- Clear front of an optical sensor: lets 680 nm red light out and back, keeps water and dirt out.
- Datum: centre of the recess in the case front, z up.
- Recess: 8.0 x 18.2 mm, 1 mm deep, corner radius 1.0 mm. The front must not stand proud.
- Behind it, two openings 6.6 mm wide: z -8.4 to -1.8 and z -1.0 to 8.4. The frame and the wall between them are black glass-filled PBT.
- Emitter lens: 7 mm with flats 6.2 mm apart, axis at z -5.1. Receiver lens: the same, axis moving between z 2.5 and 4.5.
- No light may leak from one opening to the other past the wall.
- Water at 0.1 bar for 30 minutes; wiping; -25 to 55 °C.
- 100,000 a year.

Light, sealing and a flush front settle this piece. Copolyester is clear, moulds to a polished face, and as a polyester is the natural candidate for laser welding to PBT. That pair still needs a weld trial. A red tint passes the 680 nm beam and holds back much of the room light.

The plate is 7.8 x 18 x 1 mm, leaving 0.1 mm round it. It rests on a 0.6 mm ledge and on the 0.8 mm wall between the openings. Welding along that wall as well closes the gap there to light. The clear plate itself still bridges the wall: a ray that crosses 0.8 mm on its way to the front and back runs 22° off square inside the plate, or about 36° outside it. Stray light steeper than that can reflect off the front into the other opening, so the weld alone does not meet the ban on leaks. The plate must be split over the wall and the split filled with black epoxy, the full 1 mm deep. A split 0.3 mm wide leaves each half 0.25 mm of the wall to rest on; each half is then welded on its three outer sides, and the epoxy seals the fourth. The upper half needs its own gate, on its upper edge. Measure the receiver's signal on weld-trial parts made this way, with nothing in front.

Water pressure is no concern: over a 6.6 mm span, 0.5 x 0.01 x 6.6² gives about 0.2 MPa.

Two polished lands are sunk 0.05 mm into the front, so a flat bench does not scratch them. One is a 7.2 mm circle; the other is 9.4 mm long to follow the moving lens. The gate sits on the lower edge, clear of both.

The model, in OpenSCAD:

```openscad
// Window, lying on its back: y here is the brief's z, from the same centre,
// and z here runs from the ledge (0) out to the front face (WALL).
// HEIGHT, MID, EMITTER_Z and RECEIVER_Z are heights above the case's bottom face.

$fn = 96;

HEIGHT = 31;
WALL = 1;
MID = HEIGHT / 2;
WINDOW_W = 7.8;
WINDOW_H = 18;
WINDOW_R = 0.9;
EMITTER_Z = 10.4;
RECEIVER_Z = 18.9;
LAND_D = 7.2;
LAND_L = 9.4;
LAND_DEEP = 0.05;

eps = 0.01;

module rounded_rectangle(w, h, r) {
    offset(r = r)
        square([w - 2 * r, h - 2 * r], center = true);
}

// slot along y, length measured over its round ends
module slot(length, d) {
    hull()
        for (side = [-1, 1])
            translate([0, side * (length - d) / 2])
                circle(d = d);
}

module window() {
    difference() {
        linear_extrude(WALL)
            rounded_rectangle(WINDOW_W, WINDOW_H, WINDOW_R);

        // polished lands before the two lenses
        translate([0, 0, WALL - LAND_DEEP])
            linear_extrude(LAND_DEEP + eps) {
                translate([0, EMITTER_Z - MID])
                    circle(d = LAND_D);
                translate([0, RECEIVER_Z - MID])
                    slot(LAND_L, LAND_D);
            }
    }
}

window();
```
